A server rail reaches its rear post by a sliding extension. A support channel guides the extension, and this piece steadies it behind the channel's end. Datum: the channel's rear end, x rearward; y from mid-height; z from the fixed rail's back, towards the server.

- Fixed rail: 40.4 mm high, with its walls' edges at z 8.8. Two 3 mm rivets at x 8.5 and 31.5, y 0.
- Extension: a channel, y ±20, z −1.4 to −6.6, open on the side away from the server. It slides through along x. A groove along its web, 1.2 mm deep over y ±5.6, clears the rivets' closed ends.
- The bracket on the extension comes as near as x 39.5, where this piece stops it.
- The server's wall slides past at z 10.4.
- Everything stays within 44.45 mm of height.

With the extension at its longest and 40 kg drawn out, up to 300 N presses the extension sideways in y, shared with the channel's end. Dry room, no upkeep; 120,000 a year.

One piece of 0.91 mm DC01 does both jobs: it wraps the extension and grips the fixed rail. It comes from a progressive die, then is tumbled and zinc plated.

It is 39 mm long. At each end a 9 mm long frame goes round the extension, with 0.15 mm of play on either side and lips that close behind it. The side walls between the frames are not wasted: that metal is bent the other way, into two hooks that go round the fixed rail's walls and over their edges. The hooks stand 0.25 mm off the walls, and the clip is slid on from the rail's rear end before it is riveted.

A 1 mm slit frees the lips of the rear frame from the part between, so that each leg can be bent by itself.

The height over the hooks is 42.7 mm. The thin walls are the doubtful point: whether they take their share of the 300 N without a lasting set has to be tested.

The model, in OpenSCAD:

```openscad
/*
Guide clip. Frames wrap the extension; the tabs cut from between them hook over the fixed rail.

Here x runs forward, and the support channel's rear end lies at x = -487.5; y and z are as in the brief.
*/

$fn = 96;

T = 1.21;
THIN = 0.91;
R = 0.61;
PLAY = 0.2;
RIVET_D = 3;
SLIDE_H = 40.4;
BALL = 2.5;
RACE_A = 30;
BALL_Z = 6;
LIP = 1.22;
RACE_R = BALL / 2 + 0.02;
RACE_HALF = (RACE_R + T + R) * sin(RACE_A);
SUPPORT_H = 42.6;
SUPPORT_D = 8;
CLIP_X = [-527, -488];
EXTENSION_H = SUPPORT_H - 2 * T - PLAY;
CLIP_RIVETS = [[-496, 0], [-519, 0]];

half = EXTENSION_H / 2 + 0.15;
leg = 9;
window = [CLIP_X[0] + leg, CLIP_X[1] - leg];
eps = 0.01;

module rounded_rect(width, depth, r) {
    offset(r = r) offset(delta = -r) square([width, depth], center = true);
}

// A symmetric section along x, with its web at z = back and its lips turned in at z = mouth.
module channel(width, back, mouth, lip, span) {
    depth = abs(mouth - back);
    translate([span[0], 0, 0])
        rotate([90, 0, 90])
            linear_extrude(height = span[1] - span[0])
                difference() {
                    translate([0, (back + mouth) / 2])
                        difference() {
                            rounded_rect(width, depth, R + THIN);
                            rounded_rect(width - 2 * THIN, depth - 2 * THIN, R);
                        }
                    translate([0, mouth])
                        square([width - 2 * lip, 3 * THIN], center = true);
                }
}

module block(xs, ys, zs) {
    translate([min(xs), min(ys), min(zs)])
        cube([abs(xs[1] - xs[0]), abs(ys[1] - ys[0]), abs(zs[1] - zs[0])]);
}

module clip() {
    difference() {
        channel(2 * (half + THIN), 0, -(SUPPORT_D - T + THIN), 11.5, CLIP_X);
        for (side = [1, -1]) {
            block(window, [side * (half - R), side * 25], [eps, -SUPPORT_D]);
            block(window, [side * 12.6, side * 25], [-4, -SUPPORT_D]);
        }
        block([window[0], window[0] + 1], [-13, 13], [-4, -SUPPORT_D]);  // a slit, so that each leg bends by itself
    }
}

module hook() {
    channel(
        2 * (SLIDE_H / 2 + 0.25 + THIN),
        -THIN,
        BALL_Z + RACE_HALF + LIP + 0.1 + THIN,
        1.5 + R + THIN,
        [window[0] + 1.2, window[1] - 1.2]
    );
}

module holes() {
    for (p = CLIP_RIVETS)
        translate(p) cylinder(d = RIVET_D + 0.1, h = 40, center = true);
}

difference() {
    union() {
        clip();
        hook();
    }
    holes();
}
```
